- Part of a raised stand for a 1,500 kg robot on a moving carriage. Two of these run lengthwise and carry the stand's top.
- Datum: the robot's axis at deck level; y along the travel.
- Each stands on edge with its mid-plane 275 mm to one side of the axis.
- Top plate: underside 130 mm above the deck, 960 mm square with 300 mm corner radii.
- Cross webs, 12 mm thick, butt against its inner face at y = ±260 mm. Short ribs meet its outer face at y = 0 and ±260 mm.
- Worst load, for the pair: 50 kN along the travel when the carriage hits its end stop, acting 1 m above the robot's foot, which is 162 mm above the deck.
- 80 a year; swarf and coolant.

In a crash the robot tries to topple along the travel, and this web stands in exactly that plane. Its length therefore does the work.

I make it 732 mm long, so that it runs 100 mm past each cross web and still stays under the top plate. At 12 mm thick, its section modulus is 12 × 732² / 6 = 1.07 million mm³. Half of 50 kN × 1.16 m then gives 27 MPa at the deck, and shear is about 3 MPa. S235 has plenty in hand.

The shape is a plain rectangle, 130 mm high. With no slots or tabs, the cross webs and ribs simply butt against it, and fillet welds join everything to the deck and the top.

It is laser-cut, and painted once the whole carriage has been welded. The seats above are machined later, so its edges need no machining. Its two upright ends stay exposed, though: before painting, the oxide skin of the laser cut is ground off them and their corners are broken, or the paint flakes off in the coolant.

The model, in OpenSCAD:

```openscad
// Long web, drawn lying flat: X runs along the travel from the robot's axis, Y up from the deck, and z = 0 is its mid-plane.

$fn = 96;

WEB_H = 130;
WEB_T = 12;
WEB_V = 260;
WEB_RIB = 100;

length = 2 * (WEB_V + WEB_RIB) + WEB_T;

translate([-length / 2, 0, -WEB_T / 2])
    cube([length, WEB_H, WEB_T]);
```
